Two push rods tilt a walking robot's foot, and this part carries their lower ball joints behind the ankle. It sits crosswise in an aluminium lug on the foot, 26 mm wide, with a 13.00 mm bore. The 12 mm hole for an ankle pin crosses that bore at its middle. Measured from the lug's middle, the centres of the balls lie at ±42 mm. Each ball has an 8 mm bore and a sleeve 20 mm long that needs a firm end face to sit on. Each rod pushes and pulls with up to 2.0 kN at every step, and with 3.6 kN in the rare case when the foot is pitched and rolled to its limits at once. The part must not creep sideways in the lug. It works indoors, close to the floor, and the yearly need is twenty.

Each ball hangs 29 mm outside the lug, so this is a short cantilever at both ends. 2.0 kN gives 58 N m at the lug's face. The shaft is 16 mm thick from end to end and has 402 mm³ there, hence 144 MPa, and 260 MPa in the rare case. That rules out aluminium: even 7075 endures only about 160 MPa when smooth, and far less in a press fit. It calls for heat-treated 42CrMo4, nickel-plated against wet floors.

Endless walking sets that thickness. At 1100 MPa tensile strength this steel bears about 550 MPa of reversed bending when smooth, but only about 200 MPa at the edge of a press fit, where the lug chafes it. A 13 mm shaft has only 216 mm³, hence 269 MPa at every step, a third more than that, and could crack there. The 260 MPa of the rare case are over the 200 MPa too, but they come seldom and are under a quarter of the tensile strength. The collar's root lies at the same place, so it has a 0.5 mm radius.

This shaft doesn't fit the lug's 13.00 mm bore. The lug's designer is asked for a 16.00 mm bore, with a 0.8 mm chamfer at both ends to clear that radius whichever side the collar is on, and for 1.5 mm more metal both behind and above the bore, to keep its walls of 4.5 mm and 5.5 mm there.

It is turned from bar, 64 mm long, so that its ends meet the ball sleeves at ±32 mm. Each end has an M8 thread for the screw through the ball, with 10 mm engaged.

A press fit of 0.03 mm holds it in the bore. So that the fitter needn't measure how deep it goes, one side has a 20 mm collar that stops on the lug and centres the shaft. The end outside the collar is plain 16 mm, as nothing is pressed onto it.

The part in build123d (millimetres):

```python
"""Foot shaft. It is pressed in until its collar meets the lug."""

import math
from collections import namedtuple
from build123d import *

LEAD = 0.4  # lead-in chamfer of seats and spigots
WAY = {"x": Vector(1, 0, 0), "y": Vector(0, 1, 0), "z": Vector(0, 0, 1)}
PITCH = {2: 0.4, 2.5: 0.45, 3: 0.5, 4: 0.7, 5: 0.8, 6: 1, 8: 1.25}


def across(axis, w):
    """The sketch plane square to an axis at w. Its coordinates are (y, z), (x, z) or (x, y)."""
    return {"x": Plane.YZ.offset(w), "y": Plane.XZ.offset(-w), "z": Plane.XY.offset(w)}[axis]


def shape(points, r=0):
    """A polygon with corners of radius r; a third number gives a corner its own radius."""
    corners = []
    for a, b, c in zip([points[-1], *points[:-1]], points, [*points[1:], points[0]]):
        at, radius = Vector(*b[:2]), b[2] if len(b) > 2 else r
        back, on = Vector(*a[:2]) - at, Vector(*c[:2]) - at
        half = math.radians(back.get_angle(on)) / 2
        if not radius or half > 1.5707:
            corners.append((at,))
            continue
        run = min(radius / math.tan(half), 0.48 * back.length, 0.48 * on.length)
        crown = at + (back.normalized() + on.normalized()).normalized() * (run * math.tan(half) * (1 / math.sin(half) - 1))
        corners.append((at + back.normalized() * run, crown, at + on.normalized() * run))
    return closed(corners)


def closed(corners):
    edges = []
    for this, following in zip(corners, [*corners[1:], corners[0]]):
        edges += [Edge.make_three_point_arc(*this)] if len(this) == 3 else []
        edges.append(Edge.make_line(this[-1], following[0]))
    return Face(Wire(edges))


def chamfered(profile):
    """(radius, place) points of a turned profile that is given as (diameter, place) or (diameter, place, chamfer)."""
    points = [Vector(p[0] / 2, p[1]) for p in profile]
    out = []
    for k, (p, at) in enumerate(zip(profile, points)):
        out += [at + (points[n % len(points)] - at).normalized() * p[2] for n in (k - 1, k + 1)] if len(p) > 2 else [at]
    return [(p.X, p.Y) for p in out]


def turned(profile, axis="z", u=0, v=0, mode=Mode.ADD, at=Location()):
    """Revolves a profile about an axis through (u, v)."""
    place = at * Plane(across(axis, 0).from_local_coords((u, v)), z_dir=WAY[axis]).location
    revolve(shape(chamfered(profile)).moved(place * Plane.XZ.location), Axis.Z.located(place), mode=mode)


class Bolts(namedtuple("Bolts", "d length way head grip spots kind", defaults=["ISO4762"])):
    """A set of screws that point along way ("-x"), bear at the coordinate head and pass grip before their thread."""

    def places(self):
        ahead = WAY[self.way[1]] * (1 if self.way[0] == "+" else -1)
        return [Plane(across(self.way[1], self.head).from_local_coords(spot), z_dir=-ahead).location for spot in self.spots]

    def opposite(self):
        return self._replace(way=("+" if self.way[0] == "-" else "-") + self.way[1], head=-self.head)


def drilled(bolts, profile, at):
    hole = Solid.revolve(shape(chamfered(profile)).moved(Plane.XZ.location), 360, Axis.Z)
    add([hole.moved(at * place) for place in bolts.places()], mode=Mode.SUBTRACT)


def tap(bolts, through=0, at=Location()):
    """Tapped holes for a set of screws: blind, with their core hole, or through a wall of that thickness."""
    d, p, mouth = bolts.d, PITCH[bolts.d], -bolts.grip
    end = mouth - through if through else -bolts.length - 2 * p
    floor = [(0, end)] if through else [(d - p, end), (d - p, end - 2 * p), (0, end - 2 * p)]
    drilled(bolts, [(0, mouth), (d, mouth), (d, end), *floor], at)


PRESS = 0.03
BALL_WIDE = 20
FOOT_SHAFT_D = 16  # the bore asked of the lug
FOOT_ROOT = 0.5  # radius at the collar's root, where a sharp corner could crack
FOOT_SHAFT_HALF = 32
LUG_HALF = 13
FOOT_BALL_BOLT = Bolts(8, 30, "-x", FOOT_SHAFT_HALF + BALL_WIDE, BALL_WIDE, [(0, 0)], "ISO7380")

d = FOOT_SHAFT_D + PRESS
with BuildPart() as shaft:
    turned([(0, -FOOT_SHAFT_HALF), (d, -FOOT_SHAFT_HALF, LEAD), (d, LUG_HALF), (FOOT_SHAFT_D + 4, LUG_HALF), (FOOT_SHAFT_D + 4, LUG_HALF + 2), (FOOT_SHAFT_D, LUG_HALF + 4),
            (FOOT_SHAFT_D, FOOT_SHAFT_HALF, LEAD), (0, FOOT_SHAFT_HALF)])
    fillet(shaft.edges().filter_by(GeomType.CIRCLE).filter_by_position(Axis.Z, LUG_HALF - 0.1, LUG_HALF + 0.1).sort_by(SortBy.RADIUS)[0], FOOT_ROOT)
    for bolt in (FOOT_BALL_BOLT, FOOT_BALL_BOLT.opposite()):
        tap(bolt, at=Rot(0, -90, 0))

result = shaft.part
```
